- Job: the loose end ring of a preloaded spring pack in a brake valve. A piston pushes on it from behind; the springs push back from the front.
- Springs: outer 16 mm outside and 11 inside, inner 10 outside and 7.2 inside, together 237 N at rest and up to 348 N.
- Through the middle passes a 6.5 mm stem. A clip on it, 11 mm across and 0.7 mm thick, holds the ring against the springs when the piston does not push. At rest the stem ends 3 mm behind the ring's bearing face; as the springs give, stem and clip move up to 4 mm further back through the ring.
- The clip is open on one side and must not work off in service.
- The piston has a flat front with a 15.25 mm pocket, 7 mm deep, whose mouth widens to 16 mm. The ring must keep the pack central in it.
- The piston pushes it up to 5 mm, out of a 22 mm bore into an 18.5 mm bore, in oil.
- 3,000 a year.

The ring takes spring load on one face and the push of either clip or piston on the other. It is turned from free-cutting steel in one piece.

Its flange is 17 mm across and 2.5 mm thick. It covers both springs, clears the 18.5 mm bore, and overlaps the pocket's 16 mm mouth, so the piston bears on a narrow ring of about 25 mm²: 348 N / 25 mm² = 14 MPa. The 6.7 mm hole slides on the stem with 0.2 mm of play.

A collar behind the flange does two jobs. Outside it is 15 mm, so it centres the pack in the 15.25 mm pocket, and a chamfer helps it in. Inside it is 12 mm, which leaves the clip 0.5 mm all round, too little to slip off the stem, as long as the collar surrounds it. At full travel the clip lies 4 to 4.7 mm behind the bearing face. A 4 mm collar would leave it 2.1 mm all round in the pocket there, and it could work off. So the collar is 6 mm long, which covers the clip with 1.3 mm to spare and ends 1 mm short of the 7 mm pocket's floor.

To fit the clip, the ring is pressed back a little over the collar's length until the groove shows. That takes about 410 N and leaves the springs over 4 mm short of solid.

The model, in OpenSCAD:

```openscad
// Limiter seat.

$fn = 96;

GUIDE_D = 17;
WASHER = 2.5;
WASHER_HOLE = 6.7;
// the seat's collar centres the pack in the piston and guards the clip,
// which at full travel lies 4 to 4.7 mm behind the flange
SHROUD_D = 15;
SHROUD_BORE = 12;
SHROUD = 6;

// A round piece, from the (diameter, z) points of half its section.
module section(points) {
    rotate_extrude()
        polygon([for (p = points) [p[0] / 2, p[1]]]);
}

section([
    [WASHER_HOLE, 0],
    [GUIDE_D, 0],
    [GUIDE_D, WASHER],
    [SHROUD_D, WASHER],
    [SHROUD_D, WASHER + SHROUD - 1.5],
    [SHROUD_D - 2, WASHER + SHROUD],
    [SHROUD_BORE, WASHER + SHROUD],
    [SHROUD_BORE, WASHER],
    [WASHER_HOLE, WASHER]
]);
```
